Four supports hold the load deck of a mobile robot 235 mm above its floor plate, at the corners of a 400 x 370 rectangle. From below, an M10 x 25 countersunk screw comes through the 8 mm floor plate. From above, an M10 x 35 cap screw comes through 18 mm of deck and rail. With goods on the deck, a robot arm braking hard and a wheel's locked gas spring pushing the deck up, one support sees at worst 1,600 N down, 3,000 N up and 340 N sideways. It is dry indoors. 600 pieces are needed a year.

Strength hardly matters here: 3,000 N on a 40 mm round is 2.4 MPa. What counts is that the deck doesn't rack. 340 N sideways bends each end with 340 x 235/2 = 40 N m, and the flat end faces must stay closed under it. With 15 kN in the screw, less the 3 kN of pull, a 40 mm face opens only at about 12,000 x 20/4 = 60 N m.

So it is a plain length of 40 mm bright bar, faced to 235 on the lathe, with no turning along its length. Free-cutting steel suits the two tapped holes, and zinc is enough indoors.

Both screws reach 17 mm in. The threads are 21 deep, so neither screw bottoms, and the post fits either way up. A 1 mm chamfer takes the edge off each end.

CAD program (FreeCAD, mm):

```python
"""Post."""

import math
import FreeCAD as App
import Part
from FreeCAD import Vector

PITCH = {2: 0.4, 2.5: 0.45, 3: 0.5, 4: 0.7, 5: 0.8, 6: 1, 8: 1.25, 10: 1.5}  # ISO 261 coarse
PLATE_Z, PLATE_T = 24, 8
FLOOR_Z = PLATE_Z + PLATE_T
DECK_Z = 267
POST_D = 40
POST_THREAD = 21


def level(z):
    return App.Placement(Vector(0, 0, z), App.Rotation())


def under(z):
    """A face at height z that looks down; its x is kept, so its y is turned round."""
    return App.Placement(Vector(0, 0, z), App.Rotation(Vector(1, 0, 0), 180))


def holes(shape, face, spots, d, depth):
    for x, y in spots:
        hole = Part.makeCylinder(d / 2, depth, Vector(x, y, -depth))
        shape = shape.cut(hole.transformed(face.toMatrix()))
    return shape


def drill_depth(m, thread):
    return thread + math.ceil(6 * PITCH[m]) / 2


def blind_threads(shape, face, spots, m, thread):
    shape = holes(shape, face, spots, m, thread)
    return holes(shape, face, spots, m - PITCH[m], drill_depth(m, thread))


CENTRE = [(0, 0)]
POST_L = DECK_Z - FLOOR_Z

post = Part.makeCylinder(POST_D / 2, POST_L)
post = post.makeChamfer(1, [e for e in post.Edges if isinstance(e.Curve, Part.Circle)])
post = blind_threads(post, level(POST_L), CENTRE, 10, POST_THREAD)
post = blind_threads(post, under(0), CENTRE, 10, POST_THREAD)

result = post
Part.show(result)
```
